- Rolling part of the swivelling front wheel of a robot vacuum cleaner.
- Runs on a fixed steel pin of 3 mm, whose axis is 12 mm above the floor.
- The fork leaves 21 mm between its cheeks, and its roof is 13 mm above the pin.
- Owners pull pin and roller out to clear hair, then snap them back.
- Up to 0.3 m/s. The load is under 10 N in normal running and 40 N, the whole robot, when it comes off a sill nose first.
- Hard floors, carpet, grit; no lubrication. It swivels on the spot at every turn and must not mark the floor.
- 200,000 a year.

Running dry on steel among grit points to acetal, which slides well without grease. It is moulded, with the parting on the crown.

The pin's height fixes the diameter at 24 mm. The width is 20 mm, which leaves 0.5 mm to each cheek. The face is barrel-shaped and falls by 1.6 mm toward the ends, so the roller stands on its middle and scrubs less when it swivels.

The bore is 3.14 mm over the middle 4 mm and opens slightly toward both ends, which gives the mould its draft and guides the pin in. At 40 N the middle land carries 40 / (3 x 4) = 3.3 MPa, which is low for acetal.

Deep ring-shaped recesses from both sides leave a hub of 6.6 mm, a 2.4 mm web and a thin rim. A solid roller would sink as it cools and lose its shape.

CAD program (build123d, mm):

```python
"""Caster roller."""

from build123d import *

DRAFT = 0.6
CASTER_D = 24
CASTER_W = 20


def disc(diameter, at=(0, 0)):
    return Face(Wire.make_circle(diameter / 2, Plane((*at, 0))))


def drafted(outlines, start, end, lean=DRAFT, on=Plane.XY):
    """Prisms on the outlines from start to end, which narrow by lean degrees."""
    prisms = []
    for face in (f for o in (outlines if isinstance(outlines, list) else [outlines]) for f in o.faces()):
        prism = Solid.extrude(Pos(0, 0, start) * face, (0, 0, end - start))
        if lean:
            sides = [f for f in prism.faces() if abs(f.normal_at().Z) < 0.5]
            prism = prism.draft(sides, Plane((0, 0, start), z_dir=(0, 0, end - start)), lean)
        prisms.append(on.location * prism)
    return prisms


def pocket(outlines, start, end, lean=DRAFT, on=Plane.XY):
    add(drafted(outlines, start, end, lean, on), mode=Mode.SUBTRACT)


radius, half = CASTER_D / 2, CASTER_W / 2
with BuildPart() as roller:
    with BuildSketch(Plane.XZ):
        with BuildLine():
            ThreePointArc((radius - 1.6, -half), (radius, 0), (radius - 1.6, half))
            Polyline((radius - 1.6, half), (1.66, half), (1.57, 2), (1.57, -2), (1.66, -half), (radius - 1.6, -half))
        make_face()
    revolve(axis=Axis.Z)
    for side in (1, -1):
        pocket(disc(CASTER_D - 6.4) - disc(6.6), side * half, side * 1.2)

result = roller.part
```
